Fourteen magnets spin round a motor's core at up to 2,900 rpm. Please design the ring that holds them and closes their magnetic circuit.

Datum: the shoulder of the aluminium cap above, measured downward.

- Cap: a 44.86 mm spigot reaches 3.5 mm into the ring, the last 1.5 mm as fingers between the magnets. Its shoulder runs out to 48 mm diameter.
- Magnets: outer radius 22.375 mm, from 2 mm to 26.5 mm. Each pole sends about 0.134 mWb through the gap, and half of it returns each way round the ring.
- Fixed base: its rim starts at 27.5 mm and must never be touched.
- Room outside: 55 mm diameter.

Peak torque is 0.5 N m. The magnet faces must run concentric with the cap. Dry indoor air, but the outside gets handled. We build 1,500 motors a year, one ring in each.

The ring is part of the magnetic circuit, so it must be steel: S355, turned from tube. Spigot and magnets sit in the same bore, cut in one pass, which keeps the magnets concentric with the cap. The outside is cut in the same chucking, so that the wall is even and the ring runs in balance.

The bore is 44.8 mm. That gives the cap's spigot 0.06 mm of interference and leaves the magnets 0.05 mm on the diameter for adhesive.

The outside is 48 mm, flush with the cap, so the wall is 1.6 mm. Half a pole's flux over the section is 0.067 mWb / (1.6 × 26.8 mm) = 1.6 T. A 1.2 mm wall would reach 2.1 T and saturate.

A length of 26.8 mm covers the magnets with 0.3 mm to spare and leaves 0.7 mm to the base. Both bore edges have 0.3 mm chamfers, so either end can go on the spigot. The outside is electrocoated against rust; the bore is masked for the press fit and the bond.

The part in FreeCAD (millimetres):

```python
"""Rotor sleeve. z = 0 is its lower end, next to the base, and z points up: the cap's shoulder lies at z = 26.8."""

import FreeCAD as App
import Part
from FreeCAD import Vector

BODY_D = 48
HEIGHT = 48.5
BASE_H = 10
RUNNING_GAP = 0.7
CAP_H = 11
CHAMFER = 0.3
SEAM_CHAMFER = 0.1
BODY_R = BODY_D / 2
SLEEVE_Z = BASE_H + RUNNING_GAP
SLEEVE_H = HEIGHT - CAP_H - SLEEVE_Z
CORE_D = 40
AIR_GAP = 0.4
MAGNET_T = 2
SLEEVE_BORE = CORE_D + 2 * (AIR_GAP + MAGNET_T)


def half_section(points):
    """The (radius, height) outline of a turned piece."""
    corners = [Vector(r, 0, z) for r, z in points]
    return Part.Face(Part.makePolygon(corners + corners[:1]))


bore = SLEEVE_BORE / 2
sleeve = half_section([
    (bore + CHAMFER, 0), (BODY_R - SEAM_CHAMFER, 0), (BODY_R, SEAM_CHAMFER), (BODY_R, SLEEVE_H - SEAM_CHAMFER),
    (BODY_R - SEAM_CHAMFER, SLEEVE_H), (bore + CHAMFER, SLEEVE_H), (bore, SLEEVE_H - CHAMFER), (bore, CHAMFER)
]).revolve(Vector(0, 0, 0), Vector(0, 0, 1), 360)

result = sleeve
Part.show(result)
```
